A small wheel sets and holds the wear adjustment of a crimping tool. It sits on the 5.94 mm end of a pin that has a flat 2.4 mm from its axis, and lies on a steel plate; a retaining ring sits 2.3 mm above that plate. One M3 screw with a 5.6 mm head enters the plate 8 mm from the pin's axis and has to lock the wheel in any of five positions. Measured from the direction that the flat faces, the screw then stands at −92°, −47°, −2°, 43° and 88°. The pin tries to turn with 1.65 Nm at every stroke. The user changes the setting with a screwdriver and fingers; 50,000 wheels are needed a year.

The screw's shank holds the wheel in a notch and its head clamps it, so no teeth or detent are needed. At 8 mm the shank takes 1.65 Nm / 8 mm = 206 N, which is light for M3.

The wheel is 2 mm thick, which leaves 0.3 mm under the ring. Its diameter is 15.6 mm, so the five 3.3 mm notches, centred at 8 mm, are open at the rim, and the screw's head still overlaps the steel beside them. The rim's corners at the notches are rounded to 0.5 mm for the fingers.

The bore is 6.1 mm with its flat at 2.45 mm, 0.05 mm clear of the pin's flat.

I blank it from C45 sheet and harden it, so the key and notches don't bruise. The notches are wider than the sheet is thick, which keeps the punches strong. Bore and outline are cut in one stroke, so the notches keep their angle to the flat.

The model, in CadQuery:

```python
"""Adjusting wheel."""

import math

import cadquery as cq

PLAY = 0.1
PIVOT_HOLE = 6
WHEEL_D, WHEEL_T, WHEEL_TURN = 15.6, 2, 115
NOTCHES, SPARE_NOTCHES, NOTCH_PITCH, NOTCH_D, LOCK_R, LOCK_TURN = 5, 3, 45, 3.3, 8, 158
FLAT = 2.4

key_r = (PIVOT_HOLE + PLAY) / 2
key_x = FLAT + PLAY / 2
key_y = math.sqrt(key_r**2 - key_x**2)
key = (
    cq.Workplane("XY")
    .moveTo(key_x, -key_y)
    .threePointArc((-key_r, 0), (key_x, key_y))
    .close()
    .extrude(WHEEL_T)
)

notches = (
    cq.Workplane("XY")
    .polarArray(
        LOCK_R,
        LOCK_TURN - WHEEL_TURN - SPARE_NOTCHES * NOTCH_PITCH,
        NOTCH_PITCH,
        NOTCHES,
        fill=False,
    )
    .circle(NOTCH_D / 2)
    .extrude(WHEEL_T)
)

wheel = (
    cq.Workplane("XY")
    .circle(WHEEL_D / 2)
    .extrude(WHEEL_T)
    .cut(notches)
    .edges("|Z")
    .fillet(0.5)
    .cut(key)
)

result = wheel
```
